This is the trunk of a small walking robot; everything else fixes to it. Datum: middle of the underside, face to −y, mm. Lid: 67.5×50, corners R6, seated 41.6 up, hooks at x ±24.6 in front, catch at the rear. Hip servos 22.8×12.2, shaft down: axes x ±25, y −1.5, ears' lower faces 6 up; ankle leads rise 11.6 forward and 5 inward of them, swinging ±45°. Arms, 26 deep about y −1.5: axes along y at x ±48.6, z 30.8, 4.3 pegs in front, horns behind, rear faces y 18.45. Panel 32×34×2: front y −23.7, top 37.4. Board 61×40×1.6: front y −19.5, foot 1.4. Cell 34×30×10, upright: y 11.6, top 43.6. Speaker Ø28: rear, 25.4 up. Port board 24×26: rear, 5 up; USB x 6.6, switch x −6.3. Microphone: x 18, z 27. Loads: 50 N on the lid, 20 N rearward on a hand, 47.8 from its shoulder axis. Indoors, 300 a year.

So many neighbours meet here that one printed piece beats an assembly: every seat comes out of the same print. It is PLA, printed upright, with 2.4 mm walls and a 2 mm floor.

Posts carry the hip servos' ears at 6 mm, and keyholes in the floor let their collars through. A slot between 10.6 and 14.8 mm radius follows each ankle lead round its hip.

Each shoulder is a pair of 3.6 mm plates, open at the top so that the arm drops in. They are 30.4 mm high at the wall. With the arm held straight out, the 20 N push on the hand acts 14.85 + 47.8 = 62.65 mm from there: even if one plate took it all, that gives 1253 / 66 = 19 MPa, about half of the 40 MPa or so that printed PLA bears along its layers.

The board slides down guides with a flared lead-in. Two channels hold only the cell's ends, so the speaker's magnet can reach in between them, and their walls part the cell from the servos. A tongue 3 mm high locates the lid and holds the seats for its hooks and catch. Notches in the side walls take the arm leads.

The model, in FreeCAD:

```python
"""Body."""

import math
import FreeCAD as App
import Part
from FreeCAD import Vector

HIP_X = 25
ANKLE_Z = 18.2
SHOULDER_X = 48.6
SHOULDER_H = 30.8  # above the body's underside
LIMB_Y = -1.5  # middle of all four sleeves, and the hip axes
SERVO_L = 22.8
SERVO_UP = 6.8  # case top
SERVO_DOWN = 15.9  # case bottom
SERVO_NOSE = 6.1  # output axis to the short end
SERVO_MID = SERVO_NOSE - SERVO_L / 2
SERVO_PLAY = 0.25  # each side, in its pocket
EAR_T = 2.4
EAR_PITCH = 27.8
EAR_NEAR, EAR_FAR = SERVO_MID + EAR_PITCH / 2, SERVO_MID - EAR_PITCH / 2
COLLAR_D = 11.6
COLLAR_TOP = 10.8
GEAR_COVER_D = 5.6
GEAR_COVER_X = -6.6
SPLINE_D = 4.8  # 21-tooth micro servo spline, M2 centre thread
LEAD_Z = -11.9
HORN_SEAT = COLLAR_TOP + 0.5
HORN_H = 3.9
HORN_T = 1.6
HUB_D = 7.2
HORN_ROOT_W, HORN_TIP_W = 5.4, 4.2
HORN_REACH = 12
HORN_SCREW_R = 8.5
HORN_PLAY = 0.2  # each side, in its pocket
PILOT_20 = 1.6
SLEEVE_W = 16.4
SLEEVE_D = 26
SLEEVE_L = 31.2  # axis to the closed end
SLEEVE_FRONT = 1.6
POCKET_FRONT = SLEEVE_FRONT - SLEEVE_D / 2
EAR_Y = POCKET_FRONT + SERVO_PLAY + SERVO_DOWN
HIP_GAP = 0.2  # the end wall lies between horn and collar: it hangs on the horn, and bears on the collar under a load
PEG_L = 3.2
LEAD_EASE = 0.4  # chamfer where a lead rubs
CHEEK_T = 3.6
FORK_FRONT = -SLEEVE_D / 2 - 0.4 - CHEEK_T
HORN_SINK = 0.8  # the horn lies this deep under the rear cheek's face
FORK_REAR = EAR_Y + HORN_SEAT + HORN_H + HORN_SINK
HORN_FLOOR = FORK_REAR - HORN_SINK - HORN_T
PIVOT_D, PIVOT_EASE = 4.7, 0.4
FORK_SHIFT = 1.4  # the peg goes down its groove this far back, then forward into its hole
GROOVE_FLOOR = -SLEEVE_D / 2 - PEG_L + FORK_SHIFT - 0.2
GROOVE_MOUTH = 5.6
PAD_FROM, PAD_T = 6.6, 3.2  # thickening behind the horn's screw
BODY_Z = 52
BODY_W = 67.5
BODY_D = 50
BODY_H = 41.6
BODY_R = 6
WALL = 2.4
FLOOR = 2
INNER_X, INNER_Y = BODY_W / 2 - WALL, BODY_D / 2 - WALL
SCREEN = 30.8
SCREEN_H = 21.6
MIC_X, MIC_H, MIC_D = 18, 27, 1.2
BRACKET_TOP = 6.8  # from the shoulder axis, like the next four
BRACKET_TIP = 4.8
BRACKET_REAR_TIP = 6.5
BRACKET_KNEE = 6
BRACKET_ROOT = 23.6
BRACKET_HORN_ANGLE = 45  # the horn points down and inward
HIP_EAR_H = ANKLE_Z + SLEEVE_L + HIP_GAP + COLLAR_TOP - BODY_Z
POST_W, POST_L = 10, 4.8
ARC_INNER, ARC_OUTER = 10.6, 14.8  # slot in the floor about each hip axis, in which the ankle lead follows its leg
ARC_INWARD, ARC_RAMP = 80, 1.1  # degrees from the front; slope that guides the plug in
NOTCH_W, NOTCH_H = 6, 32.5  # arm leads
ARM_LEAD_Y = EAR_Y + LEAD_Z
USB_PLUG_W, USB_PLUG_H, USB_RECESS = 13, 7.2, 1.3  # takes a USB Type-C plug's grip, 12.35 x 6.5 at most
GRILLE_SLOTS, GRILLE_PITCH, GRILLE_W = 7, 3, 1.6
LID_H = 5.4
SEAM = 0.3  # chamfer on the body where the lid meets it
LID_T = 2
SKIRT = 1.3
LID_PLAY = 0.2
TONGUE_H = 3
HOOK_L = 5
HOOK_X = 24.6
CATCH_L = 12
SEAT_DEPTH, SEAT_H, SEAT_BACKING = 1.1, 2, 1.4  # seats of hooks and catch in the tongue
PANEL_W = 32
PANEL_T = 2
PANEL_Y = -23.7
BACKING_T = 2.2
GASKET_T = 2
GASKET_SQUEEZE = 0.7
BOARD_W = 61
BOARD_T = 1.6
BOARD_Y = PANEL_Y + PANEL_T + BACKING_T
BOARD_FOOT = 1.4
BOARD_PLAY = 0.2
BOARD_SET_BACK = 0.1  # the gasket holds the board against the rear of its slots
GUIDE_U = 28.9  # the guides cover the board from here outward
HEADERS_AT = [(-16 + 3 * k, 19.1) for k in range(6)]
SERVO_PLUG_W = 7.9
PORT_L = 26
PORT_Y, PORT_H = INNER_Y - 0.1, 5
PORT_SCREWS_AT = [(-8, 15), (8, 15)]
PORT_BOSS_D = 5
USB_AT = (-6.6, 2.4)
USB_W = 8.94
USB_H = 3.26
SWITCH_W = 4.4
SWITCH_H = 4.5
SWITCH_TRAVEL = 2
LEVER_W = 2
LEVER_T = 1.5
SWITCH_AT = (6.3, SWITCH_H / 2)
CELL_L = 34
CELL_W = 30
CELL_T = 10
CELL_Y = 11.6
CELL_END_PLAY, CELL_SWELL = 0.3, 0.5
CHANNEL_WALL, CHANNEL_REACH, CHANNEL_H = 1.2, 4.5, 32
CELL_PAD_T = 2
CELL_PAD_SQUEEZE = 0.6
CELL_TOP = BODY_H + LID_H - LID_T - CELL_PAD_T + CELL_PAD_SQUEEZE
SPEAKER_D = 28
SPEAKER_RIM = 2
SPEAKER_H = 25.4
CRADLE_GAP = 18
ORIGIN = Vector(0, 0, 0)
TO_FRONT, TO_REAR = Vector(0, -1, 0), Vector(0, 1, 0)


def pair(shape, at=ORIGIN):
    """The shape, moved to that point, and its mirror image on the other side of the body."""
    mirrored = shape.mirror(ORIGIN, Vector(1, 0, 0))
    return [shape.translated(at), mirrored.translated(Vector(-at.x, at.y, at.z))]


def box(length, width, height, x, y, z):
    """A box centred on x and y that stands on z."""
    return Part.makeBox(length, width, height, Vector(x - length / 2, y - width / 2, z))


def prism_xz(points, y, depth):
    """A polygon of (x, z) points, extruded from y to the rear."""
    corners = [Vector(x, y, z) for x, z in points]
    return Part.Face(Part.makePolygon(corners + corners[:1])).extrude(Vector(0, depth, 0))


def prism_yz(points, x, length):
    """A polygon of (y, z) points, extruded from x to the right."""
    corners = [Vector(x, y, z) for y, z in points]
    return Part.Face(Part.makePolygon(corners + corners[:1])).extrude(Vector(length, 0, 0))


def rounded_wire(points, radii):
    """A closed polygon with a radius, or 0, for each corner."""
    corners = []
    for i, (p, r) in enumerate(zip(points, radii)):
        a = (points[i - 1] - p).normalize()
        b = (points[(i + 1) % len(points)] - p).normalize()
        half = a.getAngle(b) / 2
        trim = r / math.tan(half)
        middle = p + (a + b).normalize() * (r / math.sin(half) - r)
        corners.append((p + a * trim, middle, p + b * trim))
    edges = []
    for i, (start, middle, end) in enumerate(corners):
        edges.append(Part.LineSegment(corners[i - 1][2], start).toShape())
        if radii[i]:
            edges.append(Part.Arc(start, middle, end).toShape())
    return Part.Wire(edges)


def rounded_rectangle(centre, u, v, r):
    """A rounded rectangle; u and v lead from its centre to the middle of two sides."""
    return rounded_wire([centre - u - v, centre + u - v, centre + u + v, centre - u + v], [r] * 4)


def rounded_block(width, depth, r, z, height):
    outline = rounded_rectangle(Vector(0, 0, z), Vector(width / 2, 0, 0), Vector(0, depth / 2, 0), r)
    return Part.Face(outline).extrude(Vector(0, 0, height))


def opening(width, height, r, at, y, depth):
    """A rounded opening about (x, z), from y to the rear."""
    outline = rounded_rectangle(Vector(at[0], y, at[1]), Vector(width / 2, 0, 0), Vector(0, 0, height / 2), r)
    return Part.Face(outline).extrude(Vector(0, depth, 0))


def horn_arm(play):
    """Room for the horn's arm, pointing to +x."""
    tip = HORN_REACH - HORN_TIP_W / 2
    root, end = HORN_ROOT_W / 2 + play, HORN_TIP_W / 2 + play
    a, b = Vector(0, HORN_FLOOR, -root), Vector(tip, HORN_FLOOR, -end)
    c, d = Vector(tip, HORN_FLOOR, end), Vector(0, HORN_FLOOR, root)
    outline = Part.Wire([
        Part.LineSegment(a, b).toShape(),
        Part.Arc(b, Vector(tip + end, HORN_FLOOR, 0), c).toShape(),
        Part.LineSegment(c, d).toShape(),
        Part.LineSegment(d, a).toShape(),
    ])
    return Part.Face(outline).extrude(Vector(0, FORK_REAR - HORN_FLOOR, 0))


def fork_cuts(height, horn_angle):
    """What a fork loses about its axis: peg hole and groove in front; shaft slot, horn pocket and pilot behind."""
    front_inside, rear_inside = FORK_FRONT + CHEEK_T, FORK_REAR - CHEEK_T
    mouth = [(GROOVE_MOUTH / 2, height), (-GROOVE_MOUTH / 2, height)]
    shaft = SPLINE_D / 2 + 0.2
    pilot = Part.makeCylinder(PILOT_20 / 2, CHEEK_T + PAD_T, Vector(HORN_SCREW_R, FORK_REAR, 0), TO_FRONT)
    return [
        Part.makeCylinder(PIVOT_D / 2, CHEEK_T, Vector(0, FORK_FRONT, 0), TO_REAR),
        Part.makeCone(PIVOT_D / 2 + PIVOT_EASE, PIVOT_D / 2, PIVOT_EASE, Vector(0, FORK_FRONT, 0), TO_REAR),
        prism_xz([(PIVOT_D / 2, 0)] + mouth + [(-PIVOT_D / 2, 0)], GROOVE_FLOOR, front_inside - GROOVE_FLOOR),
        Part.makeCylinder(HUB_D / 2 + HORN_PLAY, CHEEK_T, Vector(0, rear_inside, 0), TO_REAR),
        prism_xz([(shaft, 0)] + mouth + [(-shaft, 0)], rear_inside, CHEEK_T),
        horn_arm(HORN_PLAY).rotated(ORIGIN, TO_FRONT, horn_angle),
        pilot.rotated(ORIGIN, TO_FRONT, horn_angle),
    ]


def bracket_outline(tip, top_r, y):
    """One shoulder plate about the shoulder axis; it reaches 1 into the body's wall."""
    wall = BODY_W / 2 - SHOULDER_X
    slope = (BRACKET_ROOT - BRACKET_KNEE) / (BRACKET_TIP - wall)
    points = [
        Vector(wall - 1, y, -BRACKET_ROOT - slope),
        Vector(tip, y, slope * (tip - BRACKET_TIP) - BRACKET_KNEE),
        Vector(tip, y, BRACKET_TOP),
        Vector(wall - 1, y, BRACKET_TOP),
    ]
    return Part.Face(rounded_wire(points, [0, 4, top_r, 0]))


def shoulder_fork():
    """The left pair of shoulder plates, about the shoulder axis."""
    wall = BODY_W / 2 - SHOULDER_X
    horn_angle = 180 + BRACKET_HORN_ANGLE
    parts = []
    for tip, top_r, y, way in ((BRACKET_TIP, 5, FORK_FRONT, 1), (BRACKET_REAR_TIP, 3, FORK_REAR, -1)):
        plate = bracket_outline(tip, top_r, y).extrude(Vector(0, way * CHEEK_T, 0))
        rim = [e for e in plate.Edges if abs(e.CenterOfMass.y - y) < 0.01 and e.CenterOfMass.x > wall]
        parts.append(plate.makeFillet(0.8, rim))

    inside = FORK_REAR - CHEEK_T
    pad = bracket_outline(BRACKET_REAR_TIP, 3, inside).extrude(Vector(0, -PAD_T, 0))
    span = Part.makeBox(8, PAD_T, 40, Vector(PAD_FROM, inside - PAD_T, -20))
    pad = pad.common(span.rotated(ORIGIN, TO_FRONT, horn_angle))
    pad = pad.cut(Part.makeBox(SLEEVE_W, PAD_T, 2 * BRACKET_ROOT, Vector(-GROOVE_MOUTH / 2, inside - PAD_T, -BRACKET_ROOT)))
    parts.append(pad)

    z = BRACKET_TOP - 0.8  # blend into the wall
    for y, way in ((FORK_FRONT, -1), (FORK_REAR, 1)):
        centre = Vector(wall + 1.4, y + way * 1.5, z)
        a, b = Vector(wall - 1, y, z), Vector(wall + 1.4, y, z)
        c = Vector(centre.x - math.sqrt(1.5**2 - 0.3**2), y + way * 1.2, z)
        d = Vector(wall - 1, y + way * 1.2, z)
        middle = centre + Vector(-1, -way, 0) * (1.5 / math.sqrt(2))
        outline = Part.Wire([
            Part.LineSegment(a, b).toShape(),
            Part.Arc(b, middle, c).toShape(),
            Part.LineSegment(c, d).toShape(),
            Part.LineSegment(d, a).toShape(),
        ])
        parts.append(Part.Face(outline).extrude(Vector(0, 0, -(BRACKET_TOP + BRACKET_ROOT - 3.2))))
    fork = parts[0].multiFuse(parts[1:]).removeSplitter()
    return fork.cut(fork_cuts(BRACKET_TOP, horn_angle))


def lead_arc():
    """What the floor and the front post lose about the left hip's axis: from the side wall round to the inside, with its rims eased."""
    wall, e = INNER_X - HIP_X, LEAD_EASE
    profile = [Vector(r, 0, z) for r, z in (
        (ARC_INNER - ARC_RAMP, 0), (ARC_OUTER + e, 0), (ARC_OUTER, e), (ARC_OUTER, FLOOR - e), (ARC_OUTER + e, FLOOR),
        (ARC_OUTER + e, HIP_EAR_H), (ARC_INNER, HIP_EAR_H), (ARC_INNER, FLOOR))]
    up = Vector(0, 0, 1)
    arc = Part.Face(Part.makePolygon(profile + profile[:1])).revolve(ORIGIN, up, ARC_INWARD + 50)
    arc = arc.rotated(ORIGIN, up, -90 - ARC_INWARD)
    beyond = [(wall + e, 0), (ARC_OUTER, 0), (ARC_OUTER, HIP_EAR_H), (wall, HIP_EAR_H), (wall, e)]
    return arc.cut(prism_xz(beyond, -2 * ARC_OUTER, 4 * ARC_OUTER))


hips = [(side * HIP_X, LIMB_Y) for side in (-1, 1)]
board_mid = BOARD_Y + BOARD_T / 2

body = rounded_block(BODY_W, BODY_D, BODY_R, 0, BODY_H)
body = body.makeChamfer(1.2, 1, [e for e in body.Edges if e.CenterOfMass.z < 0.01])
body = body.makeChamfer(SEAM, [e for e in body.Edges if e.CenterOfMass.z > BODY_H - 0.01])
# tongue under the lid
inset = SKIRT + LID_PLAY
tongue = rounded_block(BODY_W - 2 * inset, BODY_D - 2 * inset, BODY_R - inset, BODY_H, TONGUE_H)
tongue = tongue.makeChamfer(0.3, [e for e in tongue.Edges if e.CenterOfMass.z > BODY_H + TONGUE_H - 0.01])
forks = pair(shoulder_fork(), Vector(SHOULDER_X, LIMB_Y, SHOULDER_H))
body = body.multiFuse([tongue] + forks).removeSplitter()
body = body.cut(rounded_block(2 * INNER_X, 2 * INNER_Y, BODY_R - WALL, FLOOR, BODY_H + TONGUE_H))

# Seats of the lid's hooks and catch, each backed by a corbel, and a notch for the thumbnail
for x, way, length in ((-HOOK_X, -1, HOOK_L), (HOOK_X, -1, HOOK_L), (0, 1, CATCH_L)):
    inner, top = way * (INNER_Y - SEAT_BACKING), BODY_H + TONGUE_H
    corbel = prism_yz(
        [(way * INNER_Y, BODY_H - 0.4 - SEAT_BACKING), (inner, BODY_H - 0.4), (inner, top), (way * INNER_Y, top)],
        x - 0.65 * length, 1.3 * length)
    body = body.fuse(corbel).removeSplitter()
    body = body.cut(box(length + 3 * LID_PLAY, 2 * SEAT_DEPTH, SEAT_H, x, way * (BODY_D / 2 - inset), BODY_H))
body = body.cut(box(CATCH_L, 2, 1.2, 0, BODY_D / 2, BODY_H - 1.2))

# Face: window, the channel that the panel slides down, microphone rib and port
body = body.cut(opening(SCREEN, SCREEN, 1.2, (0, SCREEN_H), -BODY_D / 2, WALL))
channel = PANEL_W / 2 + 0.3
body = body.cut(box(2 * channel, WALL, BODY_H + TONGUE_H, 0, PANEL_Y - 0.1 + WALL / 2, FLOOR))
face = BOARD_Y - GASKET_T + GASKET_SQUEEZE
rib = prism_yz([(-INNER_Y, FLOOR), (face, FLOOR), (face, MIC_H + 4), (-INNER_Y, MIC_H + 9)], channel, 5)
body = body.fuse(rib).removeSplitter()
body = body.cut(Part.makeCylinder(MIC_D / 2, BODY_D / 2 + face, Vector(MIC_X, -BODY_D / 2, MIC_H), TO_REAR))

# Guides for the board, with a lead-in, and its groove in the floor
guide = Part.makeBox(INNER_X + 0.5 - GUIDE_U, BOARD_T + 3.2, BODY_H - FLOOR - 2,
                     Vector(GUIDE_U, board_mid - (BOARD_T + 3.2) / 2, FLOOR))
body = body.multiFuse(pair(guide)).removeSplitter()
half, top = BOARD_T / 2 + BOARD_PLAY, BODY_H - 2
y = board_mid - BOARD_SET_BACK
groove = [(y - half, BOARD_FOOT), (y + half, BOARD_FOOT), (y + half, top - 1.5),
          (y + half + 0.6, top), (y - half - 0.6, top), (y - half, top - 1.5)]
body = body.cut(prism_yz(groove, -BOARD_W / 2 - BOARD_PLAY, BOARD_W + 2 * BOARD_PLAY))

# Hip servo seats: two posts, a pocket for the case, a keyhole for the collar
seat_z = HIP_EAR_H - EAR_T
posts = [box(POST_W, SERVO_L + 2 * (SERVO_PLAY + POST_L), seat_z - FLOOR, x + math.copysign(1.5, x), y - SERVO_MID, FLOOR)
         for x, y in hips]
body = body.multiFuse(posts).removeSplitter()
for x, y in hips:
    near, far = y - SERVO_MID - SERVO_L / 2 - SERVO_PLAY, y - SERVO_MID + SERVO_L / 2 + SERVO_PLAY
    low = HIP_EAR_H - SERVO_UP - SERVO_PLAY
    # the flare eases the posts' edges by 0.4
    pocket = [(near, low), (far, low), (far, seat_z - 0.4), (far + 1, seat_z + 0.6), (near - 1, seat_z + 0.6), (near, seat_z - 0.4)]
    body = body.cut(prism_yz(pocket, x - (INNER_X - HIP_X), 2 * (INNER_X - HIP_X)))
    body = body.cut([
        Part.makeCylinder(COLLAR_D / 2 + SERVO_PLAY, HIP_EAR_H, Vector(x, y, 0)),
        Part.makeCylinder(GEAR_COVER_D / 2 + SERVO_PLAY, HIP_EAR_H, Vector(x, y - GEAR_COVER_X, 0)),
        Part.makeCylinder(PILOT_20 / 2, HIP_EAR_H, Vector(x, y - EAR_NEAR, 0)),
        Part.makeCylinder(PILOT_20 / 2, HIP_EAR_H, Vector(x, y - EAR_FAR, 0)),
    ])

body = body.cut(pair(lead_arc(), Vector(HIP_X, LIMB_Y, 0)))

# Port board: two bosses and a rib; in the rear wall the USB-C opening, the recess for its plug and the switch's slot
screws = [(-u, PORT_Y - v) for u, v in PORT_SCREWS_AT]
bosses = [Part.makeCylinder(PORT_BOSS_D / 2, PORT_H - FLOOR, Vector(x, y, FLOOR)) for x, y in screws]
rib = box(1.8, PORT_L / 2, PORT_H - FLOOR, 0, INNER_Y - PORT_L / 4, FLOOR)
body = body.multiFuse(bosses + [rib]).removeSplitter()
body = body.cut([Part.makeCylinder(PILOT_20 / 2, PORT_H, Vector(x, y, 0)) for x, y in screws])
usb = (-USB_AT[0], PORT_H + BOARD_T + USB_H / 2)
switch = (-SWITCH_AT[0], PORT_H + BOARD_T + SWITCH_W / 2)
body = body.cut(opening(USB_W + 0.7, USB_H + 0.7, 1.4, usb, INNER_Y, WALL))
body = body.cut(opening(LEVER_W + SWITCH_TRAVEL + 0.8, LEVER_T + 0.8, 0.4, switch, INNER_Y, WALL))
body = body.cut(opening(USB_PLUG_W, USB_PLUG_H, 1.6, usb, BODY_D / 2 - USB_RECESS, USB_RECESS))

# Channels for the cell's ends, with a ledge and a lead-in; their walls part it from the hip servos
room_l, room_t = CELL_L + 2 * CELL_END_PLAY, CELL_T + 2 * CELL_SWELL
channels = box(room_l + 2 * CHANNEL_WALL, room_t + 2 * CHANNEL_WALL, CHANNEL_H - FLOOR, 0, CELL_Y, FLOOR)
channels = channels.cut(box(room_l, room_t, CELL_W, 0, CELL_Y, CELL_TOP - CELL_W))
mouth = [e for e in channels.Edges
         if e.CenterOfMass.z > CHANNEL_H - 0.01
         and abs(e.CenterOfMass.x) < room_l / 2 + 0.1
         and abs(e.CenterOfMass.y - CELL_Y) < room_t / 2 + 0.1]
channels = channels.makeChamfer(0.4, mouth)
channels = channels.cut(box(CELL_L - 2 * CHANNEL_REACH, BODY_D, BODY_H, 0, 0, 0))
# lets the outer servo plugs be drawn back
x, z, half = room_l / 2, BOARD_FOOT + HEADERS_AT[0][1], SERVO_PLUG_W / 2 + 0.3
channels = channels.cut(prism_xz([(0, z - half), (x, z - half), (x, z + half), (0, z + half + x)], CELL_Y - CELL_T, CELL_T))
body = body.fuse(channels).removeSplitter()

# Speaker cradle, room for the cone, and grille in the rear wall
rim = SPEAKER_D / 2 + BOARD_PLAY
speaker = Vector(0, INNER_Y, SPEAKER_H)
ring = Part.makeCone(rim + 3.4, rim + 1.2, 2, speaker, TO_FRONT)
ring = ring.cut(Part.makeCylinder(rim, 2, speaker, TO_FRONT))
low = PORT_H + BOARD_T + SWITCH_W + 0.6  # clears the port board's parts
side = prism_yz([(INNER_Y + 1, low - 1), (INNER_Y + 1, SPEAKER_H), (INNER_Y - 3, SPEAKER_H), (INNER_Y - 3, low + 3)],
                CRADLE_GAP / 2, rim)
cradle = ring.common(side)
body = body.multiFuse(pair(cradle)).removeSplitter()
body = body.cut(Part.makeCone(SPEAKER_D / 2 - SPEAKER_RIM, SPEAKER_D / 2 - SPEAKER_RIM - 0.8, 0.8, speaker, TO_REAR))
grille = []
for k in range(GRILLE_SLOTS):
    x = (k - GRILLE_SLOTS // 2) * GRILLE_PITCH
    half, r = round(2 * math.sqrt(10**2 - x**2)) / 2, GRILLE_W / 2
    low, high = SPEAKER_H - half, SPEAKER_H + half
    a, b = Vector(x + r, INNER_Y, low), Vector(x + r, INNER_Y, high)
    c, d = Vector(x - r, INNER_Y, high), Vector(x - r, INNER_Y, low)
    slot = Part.Wire([
        Part.LineSegment(a, b).toShape(),
        Part.Arc(b, Vector(x, INNER_Y, high + r), c).toShape(),
        Part.LineSegment(c, d).toShape(),
        Part.Arc(d, Vector(x, INNER_Y, low - r), a).toShape(),
    ])
    grille.append(Part.Face(slot).extrude(Vector(0, WALL, 0)))
body = body.cut(grille)

# Notches for the arm leads, closed by the lid, with both mouths eased
sections = []
for x, flare in ((INNER_X, LEAD_EASE), (INNER_X + LEAD_EASE, 0), (BODY_W / 2 - LEAD_EASE, 0), (BODY_W / 2, LEAD_EASE)):
    centre = Vector(x, LIMB_Y + ARM_LEAD_Y, NOTCH_H - flare + BODY_H / 2)
    sections.append(rounded_rectangle(centre, Vector(0, NOTCH_W / 2 + flare, 0), Vector(0, 0, BODY_H / 2), 2 + flare))
notch = Part.makeLoft(sections, True, True)
body = body.cut(pair(notch))

result = body.removeSplitter()
Part.show(result)
```
